Two rear wheels of a toddler's tricycle turn freely and independently on this axle, which passes through plastic plugs in the ends of a frame tube; plugs and wheels will be moulded to suit its diameter, up to 10 mm. Measured from the middle, the plugs end at 168.5 mm on each side, the 40 mm long wheel hubs occupy 169 to 209 mm, and nothing may stand out beyond 225 mm. The wheels must stay on with a little end play however hard the retainers are tightened, the worst load is 270 N on one wheel at 190 mm, the tricycle may be left in the rain, and the yearly need is 60,000.

Bending settles the diameter. The load acts 190 − 168.5 = 21.5 mm outside the plug, so 270 N gives 5.8 N·m, and an 8 mm rod sees 115 MPa. Bright C45 carries that with room for kerbs, and needs no machining where the wheels run.

A nut on a plain threaded rod would clamp the wheel as it is tightened. I therefore turn both ends down to 6 mm and thread them M6, which leaves a shoulder 209.3 mm from the middle. The washer and lock nut tighten against this shoulder, 0.3 mm clear of the hub, so the end play does not depend on the fitter. The thread starts outside the hub and carries no bending from the wheel. The overall length of 440 mm leaves 10.7 mm of thread at each end for a washer and a lock nut, inside the 225 mm limit. The ends are chamfered 0.5 mm, and zinc plating keeps off rust.

The part in CadQuery (millimetres):

```python
"""Rear axle. The nuts tighten their washers against its shoulders, which leave the wheels their end play."""

import cadquery as cq

HALF_TRACK = 190
PLAY = 0.3
AXLE_D = 8
AXLE_L = 440
AXLE_THREAD = 6
REAR_HUB_TOP = 19
SHOULDER_Y = HALF_TRACK + REAR_HUB_TOP + PLAY

result = (
    cq.Workplane("XZ")
    .circle(AXLE_THREAD / 2)
    .extrude(AXLE_L / 2, both=True)
    .faces("<Y or >Y")
    .edges()
    .chamfer(0.5)
    .union(cq.Workplane("XZ").circle(AXLE_D / 2).extrude(SHOULDER_Y, both=True))
)
```
